- Holds light source and sensor board of an optical encoder round its turning disc, and keeps bearing grease and dust off the glass. Datum: its seat on the motor's rear bracket, in mm; angles counterclockwise, seen from behind.
- Bracket: 27.5 centring hole. Three M2 screws on radius 20, at 0°, 120° and 240°, pass through board and holder into it.
- Hub: 15 diameter, with a 23 slinger from -1.2 to -0.4.
- Disc: 30 diameter, from 7 to 8.
- Board: 46 diameter, 1.6 thick, with two 1.5 locating holes on radius 20, at 150° and 330°. Its sensor hangs 1.4 below it and must clear the disc by 0.2 to 0.4.
- Emitter: rim 5.4, height 4.3, on radius 11.5 at 180°. Its two leads, 2.54 apart, run 0.7 below it and outward to radius 18, then up to the board.
- The cover leaves 48 across.
- About 70 °C; 50,000 a year.

The reading gap decides the height. With the disc's top at 8 mm, a gap of 0.3 and a sensor 1.4 deep, the board must sit at 9.7 mm. One moulded part sets that distance, so no stack of spacers adds its errors. PBT with 30% glass stays stiff and stable at 70 °C.

The part is a cup. Its rim carries the board all round and shields the disc from dust. Two 1.4 mm pegs place the board, and three posts take the screws. Pegs of 1.48 mm would fit too closely: in two round 1.5 mm holes, 40 mm apart, they allow an error of only 0.02 mm in that distance, and as little in the diameters. Moulding and drilling vary by more, so many boards would bind. The board's designer is asked to make its hole at 330° a slot, 1.5 mm wide and 1.8 mm long, that points at the other hole; with the 1.4 mm pegs, this allows 0.25 mm in the distance and 0.1 mm in the diameters. The board can then shift by 0.05 mm; the sensor's slits, 0.7 mm long on tracks 1.2 mm wide, have 0.25 mm to spare at each end.

Six ribs on the spigot are 0.04 mm oversize in the bracket's hole. They crush as it goes in and centre the holder without play.

Against grease, the spigot surrounds the slinger with 0.8 mm of room, and a collar rises round the hub to 1 mm below the disc. The gap there is 0.2 to 0.25 mm, narrow but free to turn.

The emitter's seat is at 2.2 mm. This leaves 0.5 mm under the disc and room for the leads above the 1.2 mm floor; a slot lets them out.

The model, in CadQuery:

```python
"""Encoder holder. Base, dust ring and the labyrinth's collar in one; it carries the emitter and the board.

The solid's z = 0 is its seat on the bracket. Names in _Z count from the motor's flange face, 61 mm further forward.
"""

from math import acos, cos, degrees, radians, sin, tan
import cadquery as cq

MOULD_DRAFT = 0.5
EDGE = 0.3
REAR_HOLE = 27.5
HUB_D = 15
SLINGER_D = 23
DISC_Z = 68
DISC_T = 1
TRACK_R = 11.5
READ_GAP = 0.3
RETICLE_T = 0.5
DETECTOR_T = 0.9
HOLDER_Z, BOARD_Z = 61, DISC_Z + DISC_T + READ_GAP + RETICLE_T + DETECTOR_T
BOARD_T = 1.6
BOARD_D = 46
POST_R = 20
POST_ANGLES = (0, 120, 240)
POST_HOLE = 2.2
# the board's hole for the second peg is still to become a slot, as wide as the first hole
PEG_ANGLES, PEG_HOLE, PEG_PLAY, LABYRINTH_GAP, CRUSH = (150, 330), 1.5, 0.1, 0.25, 0.04
EMITTER_Z = 63.2
EMITTER_RIM = 5.4


def polar(r, angle):
    """The point at a radius, turned from the y axis."""
    return -r * sin(radians(angle)), r * cos(radians(angle))


def rounds(d, z0, z1, spots=((0, 0),), taper=0):
    """Discs between two heights."""
    return (
        cq.Workplane("XY", origin=(0, 0, z0))
        .pushPoints(spots)
        .circle(d / 2)
        .extrude(z1 - z0, taper=taper)
    )


def room_outline(z, inset):
    """The room's outline around the posts, with rounded corners, drawn in by an inset."""
    wall_r, post_r, corner_r = BOARD_D / 2 - 1.3, 2.5, 0.8
    corner_at, reach = wall_r - corner_r, post_r + corner_r
    half = degrees(acos((POST_R**2 + corner_at**2 - reach**2) / (2 * POST_R * corner_at)))
    wall_r, post_r = wall_r - inset, post_r + inset

    def touch(post_angle, corner_angle):
        """Where a post meets the rounding of its corner."""
        t = post_r / reach
        post, corner = polar(POST_R, post_angle), polar(corner_at, corner_angle)
        return tuple(p + (c - p) * t for p, c in zip(post, corner))

    outline = cq.Workplane("XY", origin=(0, 0, z)).moveTo(*polar(wall_r, half - 120))
    for a in POST_ANGLES:
        outline = (
            outline.threePointArc(polar(wall_r, a - 60), polar(wall_r, a - half))
            .tangentArcPoint(touch(a, a - half), relative=False)
            .threePointArc(polar(POST_R - post_r, a), touch(a, a + half))
            .tangentArcPoint(polar(wall_r, a + half), relative=False)
        )
    return outline.close().val()


height, floor, seat = BOARD_Z - HOLDER_Z, 1.2, EMITTER_Z - HOLDER_Z
posts, pegs = [[polar(POST_R, a) for a in angles] for angles in (POST_ANGLES, PEG_ANGLES)]
collar, collar_h = HUB_D + 2 * LABYRINTH_GAP, DISC_Z - 1 - HOLDER_Z

# spigot, whose crush ribs centre it without play
ribs = (
    cq.Workplane("XY", origin=(0, 0, -floor))
    .polarArray(REAR_HOLE / 2 + CRUSH - 0.5, 0, 360, 6)
    .circle(0.5)
    .extrude(floor)
)
spigot = (
    rounds(REAR_HOLE - 0.2, -floor, 0)
    .union(ribs)
    .cut(rounds(SLINGER_D + 1.6, -floor, 0))
)

# room under the board, with pads for the pegs
inset = (height - floor) * tan(radians(1))
room = cq.Workplane(
    obj=cq.Solid.makeLoft([room_outline(floor, inset), room_outline(height, 0)], True)
)
for angle in PEG_ANGLES:
    pad = (
        cq.Workplane("XY", origin=(*polar(POST_R + 1.5, angle), floor))
        .slot2D(3 + 1.8 + 2 * inset, 1.8 + 2 * inset, angle + 90)
        .workplane(offset=height - floor)
        .slot2D(3 + 1.8, 1.8, angle + 90)
        .loft(ruled=True)
    )
    room = room.cut(pad)

# way out for the emitter's leads
leads = cq.Workplane("XY", origin=(0, 0.5 - TRACK_R - 2.5, floor)).box(
    3.2, 5, 4, centered=(True, True, False)
)

holder = (
    rounds(BOARD_D + 0.4, 0, height, taper=1)
    .union(spigot)
    .cut(room)
    .union(rounds(collar + 2 * floor, floor, collar_h, taper=1))
    .union(rounds(EMITTER_RIM + 2, floor, seat + 1.5, [(0, -TRACK_R)]))
    .cut(rounds(EMITTER_RIM + 0.05, seat, collar_h, [(0, -TRACK_R)], -MOULD_DRAFT))
    .cut(leads)
    .cut(rounds(collar, 0, collar_h, taper=MOULD_DRAFT))
    .cut(rounds(POST_HOLE + 0.2, 0, height, posts, MOULD_DRAFT))
    .union(rounds(PEG_HOLE - PEG_PLAY, height, height + BOARD_T, pegs))
    .faces(">Z")
    .edges()
    .chamfer(EDGE)
)

result = holder
```
